Users set a benchtop spin coater on a flat keypad in its sloping steel panel. This part backs the keypad and holds the electronics behind it. Datum: middle of the panel's window, on the panel's inner face; x right, y up the slope.

- Window: 183 × 100.
- Keypad: 181 × 99, stuck on from outside. Keys take 5 N; the first column is at x 13.8, y 1 to −36.2. Its socket needs a 32 × 12 passage at (62, −42).
- Display: bezel 97 × 40 at (−37.5, −15.5); board 10 behind the datum, M3 holes 93 × 55 apart about the same point.
- Controller: 5 behind the datum, M3 at x −66, −6 and 66, y 46, and x ±66, y 21. USB opening in the keypad: 11.5 × 7 at (−22, 42). A foam gasket round it, 18.5 × 14 outside and 5 thick, is squeezed between this part and the controller.
- Earth wire: M4 at (28, −42).
- Room: x ±99, and up to y 59.3.
- Splashes must stay outside.
- 120 a year.

A flat plate is enough, because the keypad needs a flat face and everything else can hang from the back. It is laser-cut from 1.5 mm DC01 steel, which welds to the steel panel, and the two are powder-coated together.

At 194 × 118 mm it laps the window by 5.5 mm at the sides and 9 mm above and below. That leaves room for welds behind the panel, at the sides and below, and a closed bottom to the narrow groove round the keypad, where sealant can lie. The upper edge gets no weld, because it ends only 0.3 mm short of the room's limit.

The display's opening is 0.5 mm larger all round than the bezel, the USB opening 0.5 mm larger than the keypad's. The gasket behind the USB opening, squeezed from 5 to 3.5 mm, keeps splashes out of the cabinet. The display's opening ends at x 11.5, 2.3 mm short of the first key column's centre, so a pressed key has steel behind its middle.

Nine 4.2 mm holes take self-clinching M3 standoffs, and a 4 mm hole the earth stud. Their heads sit flush, so the keypad sticks down flat over them.

The part in CadQuery (millimetres):

```python
"""Keypad carrier. Welded behind the panel's window; the keypad sticks to its face, display and controller hang behind it."""

import cadquery as cq

BOTH = (-1, 1)
CLINCH_HOLE = {3: 4.2, 4: 5.4}
SHEET = 1.5
INNER_W = 194
CARRIER_H = 118
DISPLAY_AT = (-37.5, -15.5)
BEZEL_W = 97
BEZEL_H = 40
DISPLAY_HOLES = (93, 55)
USB_AT, USB_W, USB_H = (-22, 42), 11.5, 7
USB_CUTOUT = (USB_W + 1, USB_H + 1)
TAIL_AT, TAIL_W, TAIL_H = (62, -42), 32, 12
CONTROLLER_Y = 36
CONTROLLER_HOLES = [(-66, -10), (-6, -10), (66, -10), (-66, 15), (66, 15)]
CARRIER_STUD = (28, -42)
STUD_D = 4
DISPLAY_POSTS = [(DISPLAY_AT[0] + i * DISPLAY_HOLES[0] / 2, DISPLAY_AT[1] + j * DISPLAY_HOLES[1] / 2) for i in BOTH for j in BOTH]
CONTROLLER_POSTS = [(x, CONTROLLER_Y - y) for x, y in CONTROLLER_HOLES]


def rounded_plate(at, w, h, r):
    return cq.Workplane("XY", origin=(at[0], at[1], 0)).rect(w, h).extrude(-SHEET).edges("|Z").fillet(r)


carrier = (
    rounded_plate((0, 0), INNER_W, CARRIER_H, 3)
    .cut(rounded_plate(DISPLAY_AT, BEZEL_W + 1, BEZEL_H + 1, 1))
    .cut(rounded_plate(TAIL_AT, TAIL_W, TAIL_H, 2))
    .faces(">Z")
    .workplane(origin=(0, 0, 0))
    .tag("face")
    .pushPoints([USB_AT])
    .slot2D(*USB_CUTOUT)
    .cutThruAll()
    .workplaneFromTagged("face")
    .pushPoints(DISPLAY_POSTS + CONTROLLER_POSTS)
    .hole(CLINCH_HOLE[3])
    .workplaneFromTagged("face")
    .pushPoints([CARRIER_STUD])
    .hole(STUD_D)
)

result = carrier
```
